We need a mount that hangs a gearmotor under the deck of a small two-wheel robot, 4,000 a year. The datum is the gearbox's axis, at its front face.

The gearbox is 37 in diameter, with a 0.3 chamfer round its front face, and reaches back under the deck. Its face has six M3 threads on a 31 circle, one of them level with the axis at the side, and screws may enter them 3 mm at most. A boss, 12 in diameter and 4 high, stands 7 below the axis, with the 6 mm output shaft in it. It would be useful if the motor could also be fitted with its boss at the top.

The deck's underside is 23 above the axis. It has M3 clearance holes 11.5 and 36 behind the face, 17 to each side. The floor is 41 below the axis, and 15 of that must stay free. A coupling turns from 7 in front of the face outward. The wheel, 27 in front, carries 7.4 N.

One bent strip does the job: an upright against the gearbox face and a foot under the deck. It is 3 mm DC01 steel, laser-cut, bent and painted black. With 3 mm of sheet, a countersunk M3 x 6 screw enters the gearbox exactly 3 mm, and its flush head stays clear of the coupling.

The foot passes 1.5 mm above the gearbox, too little for a nut. At 17 mm to the side the gearbox curves away, and nuts fit. The upper gearbox holes end 1.4 mm from the bend, so all six are drilled and countersunk after bending.

A 12.3 mm wide slot takes the boss at the bottom or the top. The lower edge is an arc of 21 mm radius, which leaves 20 mm to the floor. The wheel's load bends the upright by 7.4 x 25.5 = 190 N mm, about 5 MPa near the upper holes.

CAD program (FreeCAD, mm):

```python
"""Motor bracket. The gearbox seats on z = 0; the foot reaches back over it. The slot takes the boss either way up."""

import math

import FreeCAD as App
import Part
from FreeCAD import Vector

SIDES = (-1, 1)  # to each side of the motor's axis, along x; y is up
M3_CLEAR = 3.4
BRACKET_T = 3
BRACKET_W = 42
BRACKET_BEND_R = 2
BRACKET_RISE = 20  # motor axis to the underside of the foot
BRACKET_FOOT = 41
BRACKET_CORNER = 3
BRACKET_HOLES_IN = (11.5, 36)  # from the gearbox face
BRACKET_HOLE_Y = 17
BRACKET_SLOT_W = 12.3  # passes the gearbox's boss
OFFSET = 7
MOUNT_CIRCLE = 31


def polar(radius, angle):
    return radius * math.cos(math.radians(angle)), radius * math.sin(math.radians(angle))


MOUNT_HOLES = [polar(MOUNT_CIRCLE / 2, 60 * k) for k in range(6)]
COUNTERSINK = {2.5: 5.5, 3: 6.3}  # ISO 15065, 90 degrees; the heads lie flush in it

bend_start = BRACKET_RISE - BRACKET_BEND_R
half_w = BRACKET_W / 2

# Plate
left, right = Vector(-half_w, 0, 0), Vector(half_w, 0, 0)
top_left, top_right = Vector(-half_w, bend_start, 0), Vector(half_w, bend_start, 0)
outline = Part.Wire([
    Part.LineSegment(left, top_left).toShape(),
    Part.LineSegment(top_left, top_right).toShape(),
    Part.LineSegment(top_right, right).toShape(),
    Part.Arc(right, Vector(0, -half_w, 0), left).toShape(),
])
plate = Part.Face(outline).extrude(Vector(0, 0, BRACKET_T))

# Slot
slot_r = BRACKET_SLOT_W / 2
a, b = Vector(slot_r, -OFFSET, 0), Vector(slot_r, OFFSET, 0)
c, d = Vector(-slot_r, OFFSET, 0), Vector(-slot_r, -OFFSET, 0)
slot = Part.Wire([
    Part.LineSegment(a, b).toShape(),
    Part.Arc(b, Vector(0, OFFSET + slot_r, 0), c).toShape(),
    Part.LineSegment(c, d).toShape(),
    Part.Arc(d, Vector(0, -OFFSET - slot_r, 0), a).toShape(),
])
plate = plate.cut(Part.Face(slot).extrude(Vector(0, 0, BRACKET_T)))

# Bend
end_face = Part.Face(Part.makePolygon([
    top_left,
    top_left + Vector(0, 0, BRACKET_T),
    top_right + Vector(0, 0, BRACKET_T),
    top_right,
    top_left,
]))
bend = end_face.revolve(Vector(0, bend_start, -BRACKET_BEND_R), Vector(-1, 0, 0), 90)

# Foot
foot = Part.makeBox(BRACKET_W, BRACKET_T, BRACKET_FOOT - BRACKET_BEND_R,
                    Vector(-half_w, BRACKET_RISE, -BRACKET_FOOT))
corners = [e for e in foot.Edges
           if e.CenterOfMass.z < -BRACKET_FOOT + 0.1 and e.Length < half_w]
foot = foot.makeFillet(BRACKET_CORNER, corners)
foot = foot.cut([
    Part.makeCylinder(M3_CLEAR / 2, BRACKET_T,
                      Vector(j * BRACKET_HOLE_Y, BRACKET_RISE, -inward), Vector(0, 1, 0))
    for inward in BRACKET_HOLES_IN for j in SIDES
])

bracket = plate.multiFuse([bend, foot]).removeSplitter()

# Countersunk mounting holes
sink_depth = (COUNTERSINK[3] - M3_CLEAR) / 2
for x, y in MOUNT_HOLES:
    bracket = bracket.cut(Part.makeCylinder(M3_CLEAR / 2, BRACKET_T, Vector(x, y, 0)))
    bracket = bracket.cut(Part.makeCone(M3_CLEAR / 2, COUNTERSINK[3] / 2, sink_depth,
                                        Vector(x, y, BRACKET_T - sink_depth)))

result = bracket
Part.show(result)
```
